The hub of a two-blade folding propeller has a lower half that bolts to the motor and an upper plate that ties the pivots together. Design the lower half. Datum: motor face and axis, z up.

- Motor: four M6 threads on a 46 mm circle, a 19 mm locating bore more than 2 mm deep.
- Pivots: 105 mm apart. Steel pins with a 15 mm press seat go in from below; their heads are 19 mm across, 3 mm high, and must not touch the motor.
- Blade roots: 48 mm wide, 15.5 mm thick, reaching 21 mm inward of the pivot. They lie on 1 mm washers at z = 10 and must stop after 90° of swing each way.
- Upper plate: its underside is at z = 28.1.
- Loads: 8 kN outward at each pivot, shared with the upper plate; 712 N up, half on each blade and centred about 550 mm outside its pivot; 46.2 N m.
- Provide a place for balancing putty.
- 20,000 a year, in fertiliser spray.

A failed hub throws a blade, so the part starts as a forged blank of 6061-T6, which has none of a casting's pores. It is milled all over, since its upright walls have no draft for a die. Anodising guards it against fertiliser.

The plate is 153 × 48 × 10 mm. Its thinnest section runs across the putty pockets, 7 mm deep from below: 312 mm² remain, where the whole 8 kN gives 26 MPa of direct tension. Bending by lift comes on top and must be tested. A fatigue crack can start in a sharp corner at the block's foot, right above the pockets, or round the pockets' floors, so both have a 1 mm radius. At the block it can't be larger, since the blade roots begin at z = 11. The block's sides stand 1.2 mm inside the plate's edges to make room for it, and the flutes in them end above it.

A block stands in the middle, up to z = 27, just short of the upper plate. Its ends lie 24 mm from each pivot. An open root clears them by 3 mm, and a root turned by 90° lands on them with its flat side.

Four M6 screws sit in counterbores in the block. At about 6.7 kN each, less the 712 N of lift, friction of 0.15 holds some 3.9 kN at their circle, where torque asks for 46.2/0.023 = 2.0 kN. An 18.96 mm spigot centres the hub. Pockets 3.3 mm deep keep the pin heads 0.3 mm clear of the motor.

CAD program (FreeCAD, mm):

```python
"""Lower hub plate."""

import math
import FreeCAD as App
import Part
from FreeCAD import Vector

PIVOT_X = 52.5
PROP_PCD, SPIGOT_D, SPIGOT_H, CENTRE_HOLE = 46, 19, 2, 15
HUB_L, HUB_W, HUB_T, HUB_CORNER = 153, 48, 10, 12
BLOCK_H, BLOCK_SEAT, HUB_COUNTERBORE = 27, 20, 10.5
BLOCK = [(PIVOT_X - HUB_W / 2, 19), (23, 22.8)]  # a quarter of the middle block; its ends stop the blades, and its sides leave room for the radius at its foot
FLUTE_X, FLUTE_Y, FLUTE_D = 9.5, 24.5, 6  # four flutes down the block's sides
HUB_POCKET = (31, 16, 24, 7)  # under the plate: x, length, width, depth
HUB_FILLET = 1  # against fatigue, round the block's foot and the pockets' floors; the blade roots pass just above it
PIN_SEAT_D = 15
PIN_HEAD_D = 19
PIN_HEAD_H = 3
CLEAR = {2: 2.4, 3: 3.4, 4: 4.5, 5: 5.5, 6: 6.6, 8: 8.4}


def polar(radius, angle):
    return radius * math.cos(math.radians(angle)), radius * math.sin(math.radians(angle))


def both_sides(half):
    """A half outline on the +y side, closed by its mirror image."""
    return half + [(x, -y) for x, y in reversed(half)]


def all_round(quarter):
    """A quarter outline from +x to +y, mirrored about both axes."""
    return both_sides(quarter + [(-x, y) for x, y in reversed(quarter)])


def corners(x, y):
    return [(x, y), (-x, y), (-x, -y), (x, -y)]


PROP_SCREWS = corners(*polar(PROP_PCD / 2, 45))
PIVOTS = [(PIVOT_X, 0), (-PIVOT_X, 0)]


def prism(points, z, height, radius):
    """An upright prism with its vertical edges rounded."""
    wire = Part.makePolygon([Vector(x, y, z) for x, y in points + points[:1]])
    solid = Part.Face(wire).extrude(Vector(0, 0, height))
    upright = [e for e in solid.Edges if e.BoundBox.ZLength > height / 2]
    return solid.makeFillet(radius, upright)


def cylinders(points, diameter, z, height):
    return [Part.makeCylinder(diameter / 2, height, Vector(x, y, z)) for x, y in points]


HUB_OUTLINE = all_round([(HUB_L / 2, HUB_W / 2 - HUB_CORNER), (HUB_L / 2 - HUB_CORNER, HUB_W / 2)])
HUB_RADIUS, BLOCK_RADIUS, SPIGOT_FIT = 12, 4, SPIGOT_D - 0.04
HEAD_POCKET_D, HEAD_POCKET_H = PIN_HEAD_D + 0.6, PIN_HEAD_H + 0.3


def hub_pockets():
    x, length, width, depth = HUB_POCKET
    return [
        prism([(centre + px, py) for px, py in corners(length / 2, width / 2)], 0, depth, 4)
        for centre in (x, -x)
    ]


hub = prism(HUB_OUTLINE, 0, HUB_T, HUB_RADIUS)
hub = hub.fuse(prism(all_round(BLOCK), HUB_T, BLOCK_H - HUB_T, BLOCK_RADIUS)).removeSplitter()
foot = [
    e for e in hub.Edges
    if e.BoundBox.ZLength < 0.01
    and math.isclose(e.CenterOfMass.z, HUB_T, abs_tol=0.01)
    and abs(e.CenterOfMass.x) < BLOCK[0][0] + 0.1
    and abs(e.CenterOfMass.y) < BLOCK[1][1] + 0.1
]
hub = hub.makeFillet(HUB_FILLET, foot)  # the block's foot
hub = hub.fuse(Part.makeCylinder(SPIGOT_FIT / 2, SPIGOT_H, Vector(0, 0, -SPIGOT_H))).removeSplitter()

through = BLOCK_H + SPIGOT_H
hub = hub.cut(cylinders([(0, 0)], CENTRE_HOLE, -SPIGOT_H, through))
hub = hub.cut(cylinders(corners(FLUTE_X, FLUTE_Y), FLUTE_D, HUB_T + 2 * HUB_FILLET, BLOCK_H))  # clear of the foot's radius
hub = hub.cut(cylinders(PROP_SCREWS, CLEAR[6], -SPIGOT_H, through))
hub = hub.cut(cylinders(PROP_SCREWS, HUB_COUNTERBORE, BLOCK_SEAT, BLOCK_H - BLOCK_SEAT))
hub = hub.cut(cylinders(PIVOTS, PIN_SEAT_D, -SPIGOT_H, through))
hub = hub.cut(cylinders(PIVOTS, HEAD_POCKET_D, 0, HEAD_POCKET_H))
hub = hub.cut(hub_pockets()).removeSplitter()
floors = [e for e in hub.Edges if math.isclose(e.CenterOfMass.z, HUB_POCKET[3], abs_tol=0.01)]
hub = hub.makeFillet(HUB_FILLET, floors)  # the pockets' floors

result = hub
Part.show(result)
```
